A prosthetic finger swings through 90 degrees on a ground 2.97 mm steel axle, and one of these parts on each side is its bearing. Measured from the finger's middle plane, the aluminium housing has a 4 mm bore, which opens to 4.7 mm from 5.9 mm outward and ends at 6.3 mm. A gear sector on the axle fills the middle out to 2.5 mm. The fixed cheek that holds the axle begins at 8.1 mm, and the finger mustn't wander between its cheeks. At peak torque each side carries about 80 N in a grip, and about 175 N for a moment when the finger stalls on its closed stop. Nobody will oil it, and 1,600 are used a year.

No oil and slow swings suit acetal on ground steel. A bought bush would need a separate washer to fill the space up to the cheek; turning from bar joins the two, and 1,600 a year suit a bar lathe.

The shank is 4.03 mm across, a press fit in the 4 mm bore, and 3.3 mm long, so it stops 0.1 mm short of the sector. Pressing closes the bore by about 0.03 mm, so I ream it to 3.03 mm and end with 0.03 mm of play on the axle. The flange, 4.6 mm across and 2.15 mm long, seats at 5.9 mm and leaves 0.05 mm to the cheek, which guides the finger sideways. The shank's end tapers over 0.4 mm to lead it in, so the housing supports 2.9 mm of it. 80 N on 3 x 2.9 mm of supported length is about 9 MPa, and 175 N is 20 MPa, which acetal bears.

CAD program (CadQuery, mm):

```python
"""Spacer bush.

z = 0 is the flange's seat, 5.9 mm from the finger's middle plane, and z points toward that plane.
"""

import cadquery as cq

SECTOR_W = 5
PRESS = 0.03
BUSH_D = 4
BUSH_FLANGE_D = 4.6
BUSH_SEAT_Y = 5.9
BUSH_BORE, SIDE_PLAY = 3.03, 0.05  # a bore closes by 0.03 when its bush is pressed in
BUSH_L = BUSH_SEAT_Y - SECTOR_W / 2 - 0.1
CHEEK_IN = 8.1


def turned(profile):
    """Revolves a closed profile of (diameter, z) about z."""
    half = cq.Workplane("XZ").polyline([(d / 2, z) for d, z in profile]).close()
    return half.revolve(360, (0, 0), (0, 1))


def bush_profile(cheek, length=BUSH_L):
    """It is pressed in up to its flange, which fills the room up to the cheek."""
    d = BUSH_D + PRESS
    flange = cheek - SIDE_PLAY - BUSH_SEAT_Y
    edge = min(flange / 3, 0.5)
    return [(d - 0.3, length), (d, length - 0.4), (d, 0), (BUSH_FLANGE_D, 0), (BUSH_FLANGE_D, edge - flange), (BUSH_FLANGE_D - 2 * edge, -flange)]


profile = bush_profile(CHEEK_IN)
bore = BUSH_BORE

bush = turned([(bore, profile[0][1]), *profile, (bore, profile[-1][1])])

result = bush
```
